A camera looks down at the crop from an arch over a robot's mast. This part is the arch's leg on one side. In mm: x forward and y sideways from the mast's axis, z above the floor.

- Foot: the mast's side plate has its inner face at y 200, is 10 thick, and its top edge is at z 1,396. M6 threads are at (x, z) −78, 1,368; −28, 1,368; and −53, 1,340.
- A cross member fills the space behind x −98.
- Top: the arch's crown sits at z 1,624, over x −38 to 50 and y 123 to 189. Its spigot, 30 across and 8 long, points down at x 6, y 156.
- A plastic shield covers the plate's outside, from y 214 to 270. Under the foot its top rises toward the back, to 0.5 mm below z 1,396 at x −96.
- A camera lead with a 15 mm plug may come up through the shield at x −50, y 234, and go on through the spigot.
- Load: half of about 1.2 kg, on a mast that turns and stops quickly.
- Damp air; 50 a year.

The leg has to lean 78 mm inward and 59 mm forward while its section changes, and it must be hollow for a cable. Printing in PA12 gives that shape without a mould, and nylon stands the damp.

The body tapers from 86 × 68 mm at the foot to 88 × 64 mm at the top, where the crown stands 1 mm over it on the inside and the outside. The walls are 3 mm measured level, which is 2.8 to 2.9 mm square through them, as they lean. The load is small, so the walls can be thin. The floor is 12 mm thick and the top 8 mm, where the forces enter.

The foot rests on the plate's top edge. A tab 10 mm thick hangs down inside the plate and takes the three screws. Its holes are 9 mm, for steel sleeves, because nylon creeps under a screw's head. The tab ends 4 mm short of the cross member.

Holes of 30.4 mm in floor and top pass the plug. The upper one also seats the crown's spigot, which is bonded in.

CAD program (CadQuery, mm):

```python
"""Far arch leg."""

import cadquery as cq

SLEEVE_HOLES = {5: 7.5, 6: 9, 8: 12}
SHIELD_Y = 214
SHIELD_CABLE_X = -50
ARCH_FOOT, ARCH_KNEE = (1396, 200, 268, -96, -10), (1624, 124, 188, -38, 50)
ARCH_EDGE = 7
ARCH_SCREWS = [(-78, 1368), (-28, 1368), (-53, 1340)]  # x, z
ARCH_WALL = 3


def arch_section(z, inset=0):
    share = (z - ARCH_FOOT[0]) / (ARCH_KNEE[0] - ARCH_FOOT[0])
    _, y0, y1, x0, x1 = (foot + (knee - foot) * share for foot, knee in zip(ARCH_FOOT, ARCH_KNEE))
    section = cq.Sketch().rect(x1 - x0 - 2 * inset, y1 - y0 - 2 * inset).vertices().fillet(ARCH_EDGE - inset)
    return section.moved(cq.Location(cq.Vector((x0 + x1) / 2, (y0 + y1) / 2, z)))


def make_far_arch_leg():
    z, y, _, back, front = ARCH_FOOT
    top = ARCH_KNEE[0]
    leg = cq.Workplane().placeSketch(arch_section(z), arch_section(top)).loft()
    hollow = cq.Workplane().placeSketch(arch_section(z + 12, ARCH_WALL), arch_section(top - 8, ARCH_WALL)).loft()
    # the tab that is screwed to the side plate
    tab = (
        cq.Workplane("XZ", origin=(0, y, 0))
        .polyline([(back + 10, z + 30), (back + 2, z), (back + 2, z - 70), (front - 2, z - 70), (front - 2, z + 30)])
        .close()
        .pushPoints(ARCH_SCREWS)
        .circle(SLEEVE_HOLES[6] / 2)
        .extrude(10)
        .edges("|Y")
        .edges("<Z")
        .fillet(10)
    )
    # cable way, and seat of the crown's spigot
    cable_way = cq.Workplane(origin=(SHIELD_CABLE_X, SHIELD_Y + 20, z)).circle(15.2).extrude(13)
    seat = (
        cq.Workplane(origin=((ARCH_KNEE[3] + ARCH_KNEE[4]) / 2, (ARCH_KNEE[1] + ARCH_KNEE[2]) / 2, top))
        .circle(15.2)
        .extrude(-13)
    )
    return leg.cut(hollow).union(tab).cut(cable_way).cut(seat)


result = make_far_arch_leg()
```
